The hand sleeve of a ratchet handle turns freely on a plated steel rod, 9 mm in diameter, between two steel plates whose inner faces are 96.8 mm apart. Users pull on it with up to 500 N, often with wet gloves, and must not lose hold along the rod or round it.

The plates end in a round of 9.5 mm radius about the rod's axis. Keep the sleeve about level with that outline at most, so that the steel takes most of the knocks when the ratchet is dropped.

It goes on before the second plate is riveted, so it can be one closed piece. Mud and rain get in; it should turn without grease. The price has to be a few cents. Yearly need: 200,000.

For a few cents at this volume the sleeve is injection-moulded in PP, which doesn't rust and turns on steel without grease. The drafted bore bears mainly near its middle, but even over 20 mm of length the pressure is only 500 / (9 × 20) = 2.8 MPa.

The mould parts at mid-length, and a core pin comes in from each end. Everything therefore tapers 0.6° from the middle. The bore grows from 9.5 mm to 10.5 mm at the ends, and the body shrinks from 17.5 mm to 16.5 mm. The wall goes from 4 mm to 3 mm.

Six lengthwise ribs, 0.6 mm proud, give wet gloves a hold and still slide out of the mould. Over the ribs the sleeve has a radius of 9.35 mm; with its play on the rod it reaches 9.6 mm, about level with the plates' outline. At 96 mm long it has 0.8 mm of end play.

CAD program (FreeCAD, mm):

```python
"""Grip."""

from math import acos, atan2, cos, degrees, hypot, radians, sin, tan
import FreeCAD as App
import Part
from FreeCAD import Vector

GRIP_ROD = (9, 7, 9.5, 3)
GRIP_D = 17.5
GRIP_L = 96
GRIP_PLAY = 0.5
GRIP_DRAFT = 0.6
RIBS = 6
RIB_R = 1.3
RIB_H = 0.6

lean, bore = tan(radians(GRIP_DRAFT)), (GRIP_ROD[0] + GRIP_PLAY) / 2


def polar(r, angle, z):
    return Vector(r * cos(radians(angle)), r * sin(radians(angle)), z)


def section(z):
    """Outline at height z: a circle with round ribs, filleted at their roots."""
    body_r, rib_r = GRIP_D / 2 - lean * z, RIB_R - lean * z
    rib_at = GRIP_D / 2 + RIB_H - RIB_R

    # centre of a root fillet, which touches both the body and the rib
    reach = body_r + RIB_H
    root = degrees(acos((reach**2 + rib_at**2 - (rib_r + RIB_H) ** 2) / (2 * reach * rib_at)))
    centre = polar(reach, root, z)

    # where that fillet meets the rib
    share = rib_r / (rib_r + RIB_H)
    rib_centre = Vector(rib_at, 0, z)
    meet = rib_centre + (centre - rib_centre) * share
    side_r, side = hypot(meet.x, meet.y), degrees(atan2(meet.y, meet.x))

    # middle of the fillet's arc
    chord_middle = (polar(body_r, root, z) + meet) * 0.5
    middle = centre + (chord_middle - centre).normalize() * RIB_H
    mid_r, mid = hypot(middle.x, middle.y), degrees(atan2(middle.y, middle.x))

    step = 360 / RIBS
    edges = []
    start = polar(body_r, root - step / 2, z)
    for i in range(RIBS):
        rib = (i + 0.5) * step
        for through, end in (
            (polar(body_r, rib - step / 2, z), polar(body_r, rib - root, z)),
            (polar(mid_r, rib - mid, z), polar(side_r, rib - side, z)),
            (polar(rib_at + rib_r, rib, z), polar(side_r, rib + side, z)),
            (polar(mid_r, rib + mid, z), polar(body_r, rib + root, z)),
        ):
            edges.append(Part.Arc(start, through, end).toShape())
            start = end
    return Part.Wire(edges)


# draft from the middle
grip = Part.makeLoft([section(0), section(GRIP_L / 2)], True, True)

# the bore
hollow = Part.makeCone(bore, bore + lean * GRIP_L / 2, GRIP_L / 2)

half = grip.cut(hollow)
result = half.fuse(half.mirror(Vector(0, 0, 0), Vector(0, 0, 1)))
Part.show(result)
```
